Where three lines pass through the wall of a palletizing robot's hollow arm, they need a seal that also holds them fast, since they bend with the joint right outside.

The port is a 40 mm bore with a recess 50 mm across and 10 mm deep at its mouth. A sheet plate with a 40 mm hole is screwed flat over the recess. Measured from the port's centre, the lines are a 16 mm air hose at (0, −7.5), a 10 mm cable at (5.5, 7.5) and an 8 mm cable at (−6.5, 7). Their plugs are already on, so they can't be threaded through. Dust, hosing and oil mist are normal. Three ports a robot make 4,500 a year.

One piece of NBR can seal and clamp at once if the plate squeezes it. Its collar is 51 mm across and 11.5 mm high in a recess of 50 by 10 mm. Screwing the plate down presses it by 1.5 mm, and as the rubber can't spread outward, it closes on the lines.

The three holes are 1 mm under the lines' diameters, with about 4 mm of rubber at the thinnest place between them. Each is slit with a knife to the outside, so that finished cables can be laid in sideways.

A neck 16 mm long fills the bore behind the collar. Another, 10 mm long, stands out through the plate's hole, so that the lines start to bend in rubber and not on a steel edge. Both ends are tapered or rounded for pushing in.

The part in FreeCAD (millimetres):

```python
"""Gland rubber. Pushed into a port of an arm; the plate squeezes its collar, and so it grips the three lines. The knife cuts are not drawn."""

import FreeCAD as App
import Part
from FreeCAD import Vector

# a line's diameter and its place in the bundle
LANES = {1: [(13, -24, 16), (8, -7, 8)], 2: [(13, -6, 30), (8, 10, 31)], 3: [(13, -16, -26), (8, 2, -30)], 4: [(10, 25, 5), (8, 25, 18)]}  # power, resolver
HOSE = (16, 25, -12)
PORT_LANES = {LANES[4][0]: (5.5, 7.5), LANES[4][1]: (-6.5, 7), HOSE: (0, -7.5)}  # bunched where they pass a wall
PORT_D = 50
PORT_SUNK = 10
PORT_BORE = 40
PORT_SQUEEZE = 1.5
GRIP = 1


def turned(profile):
    """A solid of revolution about z through (r, z) or (r, z, radius)."""
    points = [Vector(c[0], 0, c[1]) for c in profile]
    face = Part.Face(Part.makePolygon(points + points[:1]))
    solid = face.revolve(Vector(0, 0, 0), Vector(0, 0, 1), 360)
    for r, z, radius in [c for c in profile if len(c) == 3]:
        rim = [e for e in solid.Edges if isinstance(e.Curve, Part.Circle)
               and abs(e.Curve.Radius - r) < 1e-4 and abs(e.Curve.Center.z - z) < 1e-4]
        solid = solid.makeFillet(radius, rim)
    return solid


neck, collar, high = PORT_BORE / 2, (PORT_D + GRIP) / 2, PORT_SUNK + PORT_SQUEEZE
rubber = turned([(0, -16), (neck - 1, -16, 2), (neck, 0), (collar, 0), (collar - 0.3, high), (neck, high), (neck - 1, high + 10, 2), (0, high + 10)])
for lane, (x, y) in PORT_LANES.items():
    rubber = rubber.cut(Part.makeCylinder((lane[0] - GRIP) / 2, high + 28, Vector(x, y, -17)))

result = rubber
Part.show(result)
```
